Grip is the job: a tyre for a robot vacuum's drive wheel, on hard floors, carpet and door sills. Once fitted, it rolls at 70 to 72 mm diameter, with distance calibrated on the finished wheel, and the width is 17 mm.

It sits on a two-part plastic rim, 60.8 mm across, that closes from both sides and leaves a 2.2 mm slot round the middle. Eight ribs, 1.05 mm thick, cross all but 0.2 mm of that slot at even spacing, starting 22.5° from zero, and reach out to a radius of 28.3 mm.

It carries 14 N in use and 100 N in a short press, and drives with up to 1.05 N m either way. The nearest fixed part is 39 mm from the axle. It must not creep or roll off, and is fitted without glue. We use 400,000 a year.

Natural rubber at 50 Shore A is soft enough to grip smooth floors and to stretch over the rim. The bore is moulded at 59.2 mm, so it sits 2.7% stretched. That adds about 0.75 mm to the radius, so the wheel rolls at about 71.5 mm.

Stretch alone could let it creep at 1.05 N m. An inner rib, 2.4 mm wide and 3 mm deep, is therefore pinched in the 2.2 mm slot. It has eight notches for the rim's ribs, and each then carries about 1,050 / 27.4 / 8 = 4.8 N.

For sills and carpet the tread has two rows of 18 lugs, 2.2 mm high. They taper from 6.1 mm at the foot to 4.7 mm, so they bend less at the foot when they push. The rows are staggered by half a pitch, so one row's lug lands in the other's gap. The mould parts between the rows and opens along the axle, so each row slides out of its half endwise.

The part in CadQuery (millimetres):

```python
"""Tyre."""

import cadquery as cq

TYRE_R, TYRE_ROOT_R, RIM_R, TYRE_W = 35, 32.8, 30.4, 17
TYRE_BORE_R = 29.6
LUGS, LUG_TOP, LUG_BASE = 18, 4.6, 6.4  # in each of two staggered rows
BEAD_R = 26.6
BEAD_W = 2.4
BEAD_KEYS = 8

middle, lead = -TYRE_W / 2, RIM_R - TYRE_BORE_R
tyre = (
    cq.Workplane("XZ")
    .polyline([
        (RIM_R, 0), (TYRE_ROOT_R, 0), (TYRE_ROOT_R, -TYRE_W), (RIM_R, -TYRE_W),
        (TYRE_BORE_R + 0.1, lead - TYRE_W), (TYRE_BORE_R, middle - BEAD_W / 2),
        (BEAD_R, middle - BEAD_W / 2), (BEAD_R, middle + BEAD_W / 2),
        (TYRE_BORE_R, middle + BEAD_W / 2), (TYRE_BORE_R + 0.1, -lead),
    ])
    .close()
    .revolve(360, (0, 0, 0), (0, 1, 0))
)

for side, stagger in ((0, 0), (-TYRE_W, 180 / LUGS)):
    plan = cq.Workplane("XY", origin=(0, 0, middle))
    lug = (
        plan.polyline([
            (TYRE_ROOT_R - 0.5, -LUG_BASE / 2), (TYRE_R + 0.1, -LUG_TOP / 2),
            (TYRE_R + 0.1, LUG_TOP / 2), (TYRE_ROOT_R - 0.5, LUG_BASE / 2),
        ])
        .close()
        .extrude(side - middle)
        .intersect(cq.Workplane("XY", origin=(0, 0, middle)).circle(TYRE_R).extrude(side - middle))
    )
    for k in range(LUGS):
        tyre = tyre.union(lug.rotate((0, 0, 0), (0, 0, 1), stagger + 360 * k / LUGS))

key_ways = (
    cq.Workplane("XY", origin=(0, 0, middle))
    .polarArray(BEAD_R + 0.1, 180 / BEAD_KEYS, 360, BEAD_KEYS)
    .slot2D(2.2 + 1.3, 1.3)
    .extrude(BEAD_W / 2, both=True)
)

result = tyre.cut(key_ways)
```
